A small solar panel stands on top of a toy and is aimed by hand. This part carries it and leads its wires down. Datum: the seat on the toy's roof, z up.

- Below: a socket for a 6.6 mm plug, 6 mm long, with a flat 2.7 mm from the axis toward −y.
- Above: a conical seat for a 10.2 mm ball. Its rim lies 2.1 mm below the ball's centre, at an inner radius of 4.7 mm. Two 2 mm studs at ±y end 4.3 mm from the centre.
- The panel's tray is 40 × 33 mm, with its underside 5.8 mm above the ball's centre. It must tip 30° toward any side without touching the roof, and must not spin.
- Two leads of 0.8 mm run from the panel to below the seat. Tipping must not chafe them.
- A child may pull sideways at the ball with 20 N.
- Outdoors; 400,000 a year.

Tipped by 30°, a corner of the tray drops about 8 mm below the ball's centre. With the ball at z 19.1, some 11 mm remain above the roof for fingers. At the same angle the seat's rim comes to 3.0 mm from the axis, so the neck is 5.8 mm across and just clears it.

A sideways pull of 20 N gives 20 × 19.1 = 380 N·mm at the plug's shoulder. Hollow and with its flat, the plug has a section modulus of about 23 mm³, so the stress is some 17 MPa. ABS takes that.

Two grooves in the ball, 3 mm wide, let the studs run up and down but allow only about 5° of turn. The plug's flat stops the rest.

The bore tapers from 3.6 to 2.8 mm, wide enough for both leads, and opens in a bell mouth over which they slide. Rounded only at its throat, this mouth would meet the ball in a sharp edge of about 104°, 4 mm across, and a tipped panel would drag the leads over it and chafe them. So that edge too is rounded, to a radius of 0.3 mm. The upper core forms the whole round, out to 4.4 mm across, so that no flash stands where the leads slide. The mould parts along the mast's length, between the grooves, and two side cores meet in the bore.

CAD program (CadQuery, mm):

```python
"""Mast."""

import math
import cadquery as cq

LEAD_IN = 0.3
MAST_D, NECK_D, BALL_D, BALL_Z = 8.5, 5.8, 10.2, 19.1
MAST_BARREL, MAST_CONE = 9.4, 12.6
MAST_PLUG_D, MAST_PLUG_L, MAST_FLAT = 6.6, 6, 0.6  # a firm peg, keyed by its flat: 20 N in and out
MAST_BORE, NECK_BORE, MOUTH_D, MOUTH_Z, MOUTH_R = 3.6, 2.8, 4, 2.4, 0.3
GROOVE_W = 3
GROOVE_R = 4.2
GROOVE_ANGLE = 46


def outline(points):
    """A closed sketch through (u, v) corners; a third number rounds that corner."""
    corners = [(p[0], p[1]) for p in points]
    sketch = cq.Sketch().polygon(corners + corners[:1])
    for u, v, *own in points:
        if own:
            sketch = sketch.vertices(cq.selectors.NearestToPointSelector((u, v, 0))).fillet(own[0]).reset()
    return sketch


def turned(profile, z=0):
    """A solid of revolution from (radius, height) corners, standing at a height."""
    return cq.Workplane("XZ").placeSketch(outline(profile)).revolve(360, (0, 0, 0), (0, 1, 0)).translate((0, 0, z))


def mast_bore():
    """The way for the two leads, which narrows into the neck."""
    foot, top = -MAST_PLUG_L, BALL_Z + MOUTH_Z
    return turned([(0, foot), (MAST_BORE / 2, foot), (NECK_BORE / 2, top), (0, top)])


def mast_mouth():
    """The bell mouth in the top of the ball, over which the leads slide as the panel tips."""
    return turned([(0, MOUTH_Z), (NECK_BORE / 2, MOUTH_Z), (NECK_BORE / 2 + 0.05, BALL_D / 2 - 1.1, 1.8),
                   (MOUTH_D / 2 + 0.5, BALL_D / 2 + 0.3), (0, BALL_D / 2 + 0.3)], BALL_Z)


def ball_groove(s):
    """Runs up and down one side of the ball, for one of the seat's studs."""
    rise = BALL_D * math.tan(math.radians(GROOVE_ANGLE))
    core = cq.Workplane("YZ", origin=(0, 0, BALL_Z)).circle(GROOVE_R).extrude(GROOVE_W, both=True)
    return (
        cq.Workplane("YZ", origin=(0, 0, BALL_Z))
        .polyline([(0, 0), (s * BALL_D, -rise), (s * BALL_D, rise)])
        .close()
        .extrude(GROOVE_W / 2, both=True)
        .cut(core)
    )


plug, foot, flat = MAST_PLUG_D / 2, -MAST_PLUG_L, MAST_FLAT - MAST_PLUG_D / 2
mast = (
    turned([(0, foot), (plug - LEAD_IN, foot), (plug, foot + 2 * LEAD_IN), (plug, 0), (MAST_D / 2, 0), (MAST_D / 2, MAST_BARREL, 3),
            (NECK_D / 2, MAST_CONE, 2), (NECK_D / 2, BALL_Z), (0, BALL_Z)])
    .union(cq.Workplane("XY", origin=(0, 0, BALL_Z)).sphere(BALL_D / 2))
    .cut(mast_bore())
    .cut(mast_mouth())
    .cut(ball_groove(1))
    .cut(ball_groove(-1))
)
mast = mast.edges(">Z").fillet(MOUTH_R)  # the mouth's rim, so that it does not chafe the leads

key = (
    cq.Workplane("YZ")
    .polyline([(-MAST_D, foot), (flat + 0.2, foot), (flat, foot + 2 * LEAD_IN), (flat, 0), (-MAST_D, 0)])
    .close()
    .extrude(MAST_D, both=True)
)

result = mast.cut(key)
```
